- Body of a small upright vessel in a low-temperature refrigeration circuit. A mixed stream enters, liquid falls out and leaves at the bottom, vapour leaves at the top.
- Datum: the drain's centre line, and the vessel's axis.
- Drain: copper capillary, 1.6 mm outside.
- Feed: copper pipe, 6 mm outside and 4.4 mm bore, 35 mm above the drain.
- Vapour outlet: the same size of pipe, 65 mm above the drain.
- All three arrive level from the front, the only side open for joining, and end 9.5 mm before the axis.
- Ends: two copper caps with plugs 29.9 mm across and 8 mm long.
- Pressure: cut-out at 26 bar; the part must bear 78 bar.
- Room: 44 mm wide between two heat exchangers, 90 mm below and 190 mm above the drain.
- Buried in foam, from room temperature down to about -100 °C.
- 240 a year, two in each product.

Liquid drops out only if the stream slows down. A 30 mm bore has (30/4.4)² = 46 times the area of the feed pipe, and a 35 mm tube still leaves 4.5 mm to the exchanger on each side.

I saw the shell from copper tube and drill it. Copper stays tough in the cold and brazes readily to the copper pipes and caps.

- **Wall, 2.5 mm:** at 78 bar the hoop stress is 7.8 × 30 / (2 × 2.5) = 47 MPa. Even three times that at the edge of a port, about 140 MPa, is below the 200 MPa or so at which annealed copper breaks. The wall also gives each pipe a braze at least three pipe walls long.
- **Length, 105 mm:** the drain sits 15 mm above the lower end, which puts it 7 mm above the cap's plug. The vapour port is 25 mm below the upper end, clear of the other plug.
- **Ports:** 6.1 and 1.7 mm holes leave 0.05 mm round each pipe for the filler. They lie in one line, facing the open side.

CAD program (OpenSCAD, mm):

```openscad
// Separator shell. The origin is on the axis at the lower end, 15 below the drain's centre line; the ports face -y.

$fn = 180;

BRAZE = 0.1;  // a socket over its pipe
eps = 0.01;

// outside diameters of the pipes
LIQUID = 6;
CAPILLARY = 1.6;

// the tube, and the heights of its ports
SEPARATOR = [35, 30];
SEPARATOR_L = 105;
DRAIN = 15;
FEED = 50;
VAPOUR = 80;
SEPARATOR_PORTS = [[DRAIN, CAPILLARY], [FEED, LIQUID], [VAPOUR, LIQUID]];

// a cutter along y, centred on the point
module pierce(point, d, reach = 6) {
    translate(point)
        rotate([90, 0, 0])
            cylinder(d = d, h = 2 * reach, center = true);
}

module ring(outside, bore, length) {
    difference() {
        cylinder(d = outside, h = length);
        translate([0, 0, -eps])
            cylinder(d = bore, h = length + 2 * eps);
    }
}

difference() {
    ring(SEPARATOR[0], SEPARATOR[1], SEPARATOR_L);
    for (port = SEPARATOR_PORTS)
        pierce([0, -SEPARATOR[0] / 2, port[0]], port[1] + BRAZE);
}
```
